The wrist leads of a painting robot must come apart at two places, so that the forearm can be removed. Design one holder for the connectors that serves both places; that makes 600 a year.

It carries up to four connectors, each with a body 11 × 8 mm. Their ears latch in a 14 × 8.2 mm opening in a panel about 1 mm thick. It also carries an M5 bulkhead coupling for an air tube, with an 8 mm hexagon.

It stands on a flat seat with two M3 threads 34 mm apart. In one place the leads go on into a 23 mm tube whose axis lies 14 mm above the seat, midway between the threads. The other place has 27 mm of height and 60 mm of width. Fitters pull the plugs by hand, and the leads twist when the wrist turns. The space is dry.

The connectors ask for a thin upright panel and the seat for a flat foot, so one strip of 1 mm steel, laser cut and bent once, does both.

The panel is 50 mm wide and 26 mm high, which fits the lower of the two places. The air coupling sits at 14 mm, on the axis of the tube ahead. The four openings surround it, 28 mm apart sideways and 11 mm in height, so every lead has a short, even run into the tube. That leaves 2.8 mm of steel between upper and lower openings, and the coupling's hexagon stays free of the connectors.

The foot is 12 mm deep. Its screw heads end 0.5 mm under the lower connectors, so the plate is screwed down before they are pushed in. Pull and twist pass through the connector bodies into the panel. Tumbling takes the sharp edges off for the leads' sake, and zinc stops rust.

The part in OpenSCAD (millimetres):

```openscad
// Splice plate.

$fn = 96;
eps = 0.01;

SCREW_CLEARANCE = 3.4;     // M3
COUPLING_CLEARANCE = 5.5;  // M5
SPLICE_SHEET = 1;
SPLICE_HALF = 25;
SPLICE_HIGH = 26;
SPLICE_FOOT = 12;
SPLICE_AXIS = 14;
SPLICE_SCREWS = [[7, 17], [7, -17]];
SPLICE_PITCH = [28, 11];
SPLICE_WINDOW = [14, 8.2, 0.3];  // wide, high, corner radius

SPLICE_SLOTS = [for (p = [[1, 1], [-1, 1], [-1, -1], [1, -1]])
    [p[0] * SPLICE_PITCH[0] / 2, SPLICE_AXIS + p[1] * SPLICE_PITCH[1] / 2]];
SPLICE_CORNER = 2;

t = SPLICE_SHEET;

function bend(r, from, to, step) =
    [for (a = [from:step:to]) [2 * t + r * cos(a), 2 * t + r * sin(a)]];

// The bent sheet, seen from the side.
module side() {
    polygon(concat(
        bend(2 * t, 180, 270, 3),
        [[SPLICE_FOOT, 0], [SPLICE_FOOT, t]],
        bend(t, 270, 180, -3),
        [[t, SPLICE_HIGH], [0, SPLICE_HIGH]]
    ));
}

// The outline of one leg, with its two free corners rounded.
module leg(long) {
    hull() {
        for (s = [-1, 1])
            translate([s * (SPLICE_HALF - SPLICE_CORNER), long - SPLICE_CORNER])
                circle(SPLICE_CORNER);
        translate([-SPLICE_HALF, -eps])
            square([2 * SPLICE_HALF, t]);
    }
}

module window() {
    r = SPLICE_WINDOW[2];
    offset(r)
        square([SPLICE_WINDOW[0] - 2 * r, SPLICE_WINDOW[1] - 2 * r], center = true);
}

module plate() {
    intersection() {
        rotate([90, 0, 0])
            linear_extrude(2 * SPLICE_HALF, center = true)
                side();
        // upright leg
        rotate([90, 0, 90])
            translate([0, 0, -eps])
                linear_extrude(SPLICE_FOOT + 2 * eps)
                    leg(SPLICE_HIGH);
        // foot
        rotate([0, 0, -90])
            translate([0, 0, -eps])
                linear_extrude(SPLICE_HIGH + 2 * eps)
                    leg(SPLICE_FOOT);
    }
}

difference() {
    plate();

    // windows and coupling hole
    rotate([90, 0, 90])
        translate([0, 0, -eps])
            linear_extrude(t + 2 * eps) {
                for (at = SPLICE_SLOTS)
                    translate(at) window();
                translate([0, SPLICE_AXIS])
                    circle(d = COUPLING_CLEARANCE);
            }

    // screw holes
    for (at = SPLICE_SCREWS)
        translate([at[0], at[1], -eps])
            cylinder(d = SCREW_CLEARANCE, h = t + 2 * eps);
}
```
